This housing joins a robot joint's motor, reducer and front shaft bearing to the arm casting; heights run from the casting's face, positive toward the output. The casting has an 83 mm bore, 8 mm deep, and a 3 mm dowel on a 102 mm circle; the reducer (110 mm outside, 88 mm pilot bore) seats at +6 and is held by twelve M4 screws on that circle, eight of which run on into the casting, and grease must not escape between the two. Inside go a 25 × 37 × 7 bearing from −0.5 to +6.5, pushed toward the output with 180 N, a 75 × 15 mm stator from −6.5 down, and a 76 mm rear flange from −27.5 to −36.5, while an 81 mm circuit board at −55.5 must shed heat into the housing; peak torque is 157 N m, and 400 are needed a year.

Everything here shares one axis, so the part is turned, from 6061-T6, which also carries the board's heat to the casting. It is anodised.

A 6 mm flange lies between casting and reducer. The peak torque puts 157 / (8 × 0.051) = 385 N on each of the eight mounting screws. The other four holes are tapped, so the reducer stays on when the joint leaves its casting. A 1.5 mm high spigot centres the reducer, and a groove 0.78 mm deep squeezes a 1 mm O-ring by 22 %.

The bearing slides in a 37.02 mm seat and stops on a lip with a 34 mm bore, which takes the 180 N. The stator's bore is 75.05 mm, which leaves room for adhesive.

Behind the pilot the wall thins to a sleeve, 2.7 mm thick round the stator and 2 mm at the rear, which ends 0.8 mm short of the board, where a soft heat pad fits. Four countersunk holes in the sleeve take radial screws for the rear flange, so its face stays free.

CAD program (build123d, mm):

```python
"""Motor housing 25."""

import math
from collections import namedtuple
from functools import cache
from build123d import *

PITCH = {2: 0.4, 2.5: 0.45, 3: 0.5, 4: 0.7, 6: 1, 10: 0.75}
CLEAR = {2: 2.4, 2.5: 2.9, 3: 3.4, 4: 4.5, 8: 9}
PILOT_PLAY = 0.04
GLUE_PLAY = 0.05
SEAT_PLAY = 0.02
LEAD = 0.5
DOWEL_SLIP = 3.02
SINK_D = 6.8  # for the head of a countersunk M3
OUTPUT_FACE = 6
OUTPUT_T = 11
CONES = 8
POST_H = 6
BOARD_T = 1.6
HOUSING_WALL = 4
SLEEVE_WALL = 2
BOARD_ROOM = 1
GEAR_PILOT = 1.5
HUB_FLAT = 0.4
GROOVE_W = 1.5
GROOVE_DEEP = 0.78
LAND_L = 3.9
SPRING_H = 1.6
NUT_THREAD_L = 4
NUT_PILOT = 2
TUBE_WALL = 1.5
TUBE_BEARING_W = 4
HUB_BOSS = 4.5
TRACK_T, TRACK_GAP = 1.6, 1.4  # a magnet ring lies so far from the board, 0.4 over its sensor
PAD_SQUEEZED = 0.8
REAR_ANGLES = (20, 110, 200, 290)
DOWEL_ANGLE = 90
Circlip = namedtuple("Circlip", "t groove slot lug back hole wide gap room")  # to DIN 471


class Drive:
    """One size of joint module. z runs toward the output, from the face that seats in the casting."""

    def __init__(self, **sizes):
        self.__dict__.update(sizes)
        self.journal, self.bearing_d, self.bearing_w = self.bearing
        self.housing_d, self.shelf = self.stator_d + 2 * HOUSING_WALL, 2 * self.m  # the pilot, and the casting's shelf round it
        self.board_d, self.sleeve_bore = self.housing_d - 2 * BOARD_ROOM, self.stator_d + 1.4
        self.spigot_top = self.flange_t + GEAR_PILOT
        self.race_top = self.flange_t + self.brim + self.race
        self.spline_top = self.race_top + 1 + self.spline_h
        self.face = self.spline_top + OUTPUT_T
        self.seat = OUTPUT_FACE - self.face  # height of the casting's face from the middle of the rubber ring that covers the joint's seam
        self.front = self.spigot_top - 1 - self.bearing_w  # inner face of the housing's front wall
        self.stack_top = self.front - 1 - self.coil
        self.rear = self.stack_top - self.stack - self.coil - 1
        self.rear_bearing = self.rear + SPRING_H - self.bearing_w  # its face toward the wave spring
        self.back = self.rear - self.rear_t
        self.brake_end = self.back - self.brake_h
        self.board_z = self.brake_end - POST_H
        self.motor_track, self.output_track = self.board_z + TRACK_GAP, self.board_z - BOARD_T - TRACK_GAP  # faces of the two magnet rings
        self.tube_bearing_z = self.motor_track + TRACK_T
        self.nut_floor = self.tube_bearing_z + TUBE_BEARING_W
        self.nut_face = self.nut_floor + NUT_THREAD_L + NUT_PILOT
        self.tube_end = self.output_track - TRACK_T - 1.4 - HUB_BOSS
        self.tube_bore = self.tube_d - 2 * TUBE_WALL
        self.nose_d, self.flat = self.journal - 1, self.journal / 2 - HUB_FLAT
        self.cam_floor, self.land = self.spline_top - 2.2 - self.circlip.slot, self.spline_top + 0.3  # the circlip lies on the first, the seal's land begins at the second
        self.nose, self.tail = self.land + LAND_L, self.nut_floor + 0.5  # ends of the input shaft
        self.brim_ring = self.race_d + 2  # bore of the O-ring under the flexspline
        self.bolt_angles = [(k + 0.5) * 360 / self.bolts for k in range(self.bolts)]
        self.tie_angles = self.bolt_angles[1::4 if self.bolts % 3 else 3]  # these screws keep the module together, the others mount it
        self.mount_angles = [a for a in self.bolt_angles if a not in self.tie_angles]
        self.spline_angles = [k * 360 / self.ties for k in range(self.ties)]
        self.cone_angles = [k * 360 / CONES + 180 / self.ties for k in range(CONES)]
        self.link_angles = [(k + 0.5) * 360 / self.links for k in range(self.links)]


D25 = Drive(size=25, gear=87, rated=84, peak=157, od=110, pcd=102, bolts=12, m=4, flange_t=6, brim=3.5, race=21, race_d=88, teeth_d=63.5, spline_d=85, spline_h=10, spline_pcd=77, holes=16, ties=16, links=12,
            out_d=94, link_pcd=56, link_m=4, stator_d=75, stack=15, coil=5, gap_d=54, rotor_bore=40, bearing=(25, 37, 7), code=6805, spring_t=0.8, preload=180, circlip=Circlip(1.2, 23.9, 1.3, 4.4, 3, 2, 4, 4.2, 34.2),
            thread=22, bore=19, tube_d=17, tube_bearing=6703, seal_d=32, o_ring=66, rear_t=8, brake_d=62, brake_h=14, post_r=27, track=(19.5, 34.5), screws=(30, 40, 25, 18),
            torque=1.2, amps=(8, 15), lead_d=1.8, grams=(170, 560, 330, 170, 130, 160, 105, 95, 170, 35))
Z_DOWN = Vector(0, 0, -1)
Bore = namedtuple("Bore", "at along d depth tap tap_depth kind mouth", defaults=(0, 0, "drill", SINK_D))  # kind: drill, flat, ream, or sink, whose cone is mouth wide


def polar(r, angle, z=0):
    return Vector(r * math.cos(math.radians(angle)), r * math.sin(math.radians(angle)), z)


def tapped(at, along, m, length, through=False):
    return Bore(Vector(at), Vector(along), round(m - PITCH[m], 2), length + 4 * PITCH[m] if through else length + 2 * PITCH[m], m, length)


def cutters(bores):
    """What the drills, taps, reamers and countersinks of these holes take away."""
    out = []
    for b in bores:
        r, tip = b.d / 2, 0 if b.kind == "flat" else 0.3 * b.d
        if b.tap:
            side = [(b.tap / 2, -1), (b.tap / 2, b.tap_depth), (r, b.tap_depth)]
        elif b.kind == "sink":
            side = [(b.mouth / 2, -1), (b.mouth / 2, 0), (r, b.mouth / 2 - r)]
        else:
            side = [(r, -1)]
        outline = Wire.make_polygon([(x, 0, z) for x, z in ((0, -1), *side, (r, b.depth), (0, b.depth + tip))])
        out.append(Plane(b.at, z_dir=b.along).location * Solid.revolve(Face(outline), 360, Axis.Z))
    return out


def half_section(points):
    """A face to revolve about z, through (diameter, z) corners."""
    return Face(Wire.make_polygon([(d / 2, 0, z) for d, z in points]))


def chamfered(corners):
    """(diameter, z, chamfer) corners as plain points."""
    out = []
    for k, (d, z, *edge) in enumerate(corners):
        for other in (corners[k - 1], corners[(k + 1) % len(corners)]) if edge else ():
            way = Vector((other[0] - d) / 2, other[1] - z).normalized() * edge[0]
            out.append((round(d + 2 * way.X, 3), round(z + way.Y, 3)))
        out += [] if edge else [(d, z)]
    return out


def ring_section(bore, outside, low, high, edge=0):
    corner = (edge,) if edge else ()
    return half_section(chamfered([(bore, low, *corner), (outside, low, *corner), (outside, high, *corner), (bore, high, *corner)]))


def housing_profile(d):
    """The spigot centres the reducer on the front bearing's seat, against whose lip the wave spring holds the shaft. The sleeve runs back to the board, whose heat it leads into the casting."""
    spigot, pilot, sleeve, rear_d, end = d.race_d - SEAT_PLAY, d.housing_d - PILOT_PLAY, d.sleeve_bore + 2 * SLEEVE_WALL, d.stator_d + 1, d.board_z + PAD_SQUEEZED
    seat = d.bearing_d + SEAT_PLAY
    return chamfered([(d.bearing_d - 3, d.spigot_top), (spigot, d.spigot_top, 0.3), (spigot, d.flange_t), (d.od, d.flange_t, LEAD), (d.od, 0, LEAD), (pilot, 0), (pilot, -d.shelf), (sleeve, -d.shelf - 2),
                      (sleeve, end, 0.2), (d.sleeve_bore, end, 0.2), (d.sleeve_bore, d.back - 2), (rear_d, d.back - 1), (rear_d, d.rear), (d.stator_d + GLUE_PLAY, d.rear), (d.stator_d + GLUE_PLAY, d.stack_top),
                      (d.stator_d - 1.6, d.stack_top), (d.stator_d - 1.6, d.front), (seat, d.front, LEAD), (seat, d.spigot_top - 1), (d.bearing_d - 3, d.spigot_top - 1)])


def rear_screws(d):
    """Radius and height of the countersunk heads that hold the rear flange."""
    return d.sleeve_bore / 2 + SLEEVE_WALL, (d.rear + d.back) / 2


def housing_holes(d):
    r, z = rear_screws(d)
    return ([Bore(polar(d.pcd / 2, a, d.flange_t), Z_DOWN, CLEAR[d.m], d.flange_t + 0.5) for a in d.mount_angles] + [tapped(polar(d.pcd / 2, a, d.flange_t), Z_DOWN, d.m, d.flange_t, True) for a in d.tie_angles]
            + [Bore(polar(d.pcd / 2, DOWEL_ANGLE, d.flange_t), Z_DOWN, DOWEL_SLIP, d.flange_t + 1, kind="ream")] + [Bore(polar(r, a, z), polar(-1, a), CLEAR[3], SLEEVE_WALL + 1, kind="sink") for a in REAR_ANGLES])


@cache
def make_motor_housing(d):
    with BuildPart() as housing:
        revolve(half_section(housing_profile(d)), Axis.Z)
        revolve(ring_section(d.brim_ring + 1 - GROOVE_W, d.brim_ring + 1 + GROOVE_W, d.flange_t - GROOVE_DEEP, d.flange_t), Axis.Z, mode=Mode.SUBTRACT)
        add(cutters(housing_holes(d)), mode=Mode.SUBTRACT)
    return housing.part


result = make_motor_housing(D25)
```
